The driven, steered wheel of a 20 kg competition robot needs a tyre. It runs on foam tiles and often turns on the spot.

- The axle is 20.5 mm above the floor.
- Hub, in aluminium: 28.4 mm outside and 21 mm wide there, with a groove in the middle 12 mm wide and 26 mm across its floor. Twelve holes are drilled into that floor, 5 mm across and 2.5 mm deep before their conical ends. They lie in two rows of six, 3 mm to either side of the middle and 60° apart, midway between the six lightening holes that run through the hub along the axle. The hub can be primed.
- The fork and a cover above the wheel leave room 11 mm to either side of the wheel's middle, and 20.9 mm of radius.
- Load: 49 N standing, 150 N in a knock.
- Torque: 0.7 N m at stall, both ways. The tyre must not creep round the hub, even where a bond fails.
- Good grip, and no marks of wear at the edges from steering on the spot.
- 100 a year, so any tool must be simple.

Grip and toughness point to natural rubber, and the drilled hub asks for a tyre that is formed in place. I mould it straight on the primed hub, in one simple mould. The rubber fills the groove and the twelve holes, and becomes its own keys.

Those keys have to hold alone if the bond lets go. At a 13 mm radius the stall torque is 0.7 / 0.013 = 54 N. Twelve 5 mm studs offer 236 mm², so the shear is 0.23 MPa, which is little for rubber. The groove also stops the tyre from walking sideways.

Outside it is 41 mm across, to suit the axle's height, and 19 mm wide, which leaves 1.5 mm of the room free on each side. The 16 mm tread is crowned by 0.6 mm, so the load sits in the middle and the edges drag less when the wheel steers on the spot. Rounded shoulders run from there to the sides. Between the tread and the hub's rims 5.7 to 6.0 mm of rubber remain to soften a knock.

CAD program (CadQuery, mm):

```python
"""Tyre. Bonded to the primed hub, and keyed in it by twelve studs of its own rubber, which alone carry the stall torque at 0.23 MPa. The origin is in the wheel's middle, and z runs along the axle."""

import cadquery as cq

WHEEL_D = 41
SEAM = 0.3
TYRE_W, TREAD_W, TREAD_CROWN, TYRE_SIDE_D = 19, 16, 0.6, 37.4
HUB_D = 28.4
HUB_GROOVE_D = 26
HUB_GROOVE_W = 12
HUB_HOLES = [(9.5, 30 + 60 * k) for k in range(6)]
KEY_D, KEY_DEPTH, KEY_POINT = 5, 2.5, 1.5  # the tyre's rubber fills these holes
KEYS = [(turn - 30, z) for _, turn in HUB_HOLES for z in (-3, 3)]


def tyre_keys():
    """Drilled into the groove's floor, between the lightening holes."""
    floor = HUB_GROOVE_D / 2 - KEY_DEPTH
    key = (
        cq.Workplane("XY")
        .polyline([(floor - KEY_POINT, 0), (floor, KEY_D / 2), (HUB_D / 2, KEY_D / 2), (HUB_D / 2, 0)])
        .close()
        .revolve(360, (0, 0), (1, 0))
    )
    return [key.rotate((0, 0, 0), (0, 0, 1), turn).translate((0, 0, z)) for turn, z in KEYS]


shoulder = WHEEL_D / 2 - TREAD_CROWN
crown = (
    cq.Workplane("XZ")
    .moveTo(shoulder, -TREAD_W / 2)
    .threePointArc((WHEEL_D / 2, 0), (shoulder, TREAD_W / 2))
    .tangentArcPoint((TYRE_SIDE_D / 2, TYRE_W / 2), relative=False)
)
side = crown.val().positionAt(0.5)  # the middle of the arc from tread to sidewall
tyre = (
    crown
    .lineTo(HUB_D / 2, TYRE_W / 2)
    .lineTo(HUB_D / 2, HUB_GROOVE_W / 2)
    .lineTo(HUB_GROOVE_D / 2, HUB_GROOVE_W / 2)
    .lineTo(HUB_GROOVE_D / 2, -HUB_GROOVE_W / 2)
    .lineTo(HUB_D / 2, -HUB_GROOVE_W / 2)
    .lineTo(HUB_D / 2, -TYRE_W / 2)
    .lineTo(TYRE_SIDE_D / 2, -TYRE_W / 2)
    .threePointArc((side.x, -side.z), (shoulder, -TREAD_W / 2))
    .close()
    .revolve(360, (0, 0), (0, 1))
)
seam = cq.Workplane("XZ").moveTo(WHEEL_D / 2, 0).circle(SEAM / 2).revolve(360, (0, 0), (0, 1))
tyre = tyre.cut(seam)
for key in tyre_keys():
    tyre = tyre.union(key)

result = tyre
```
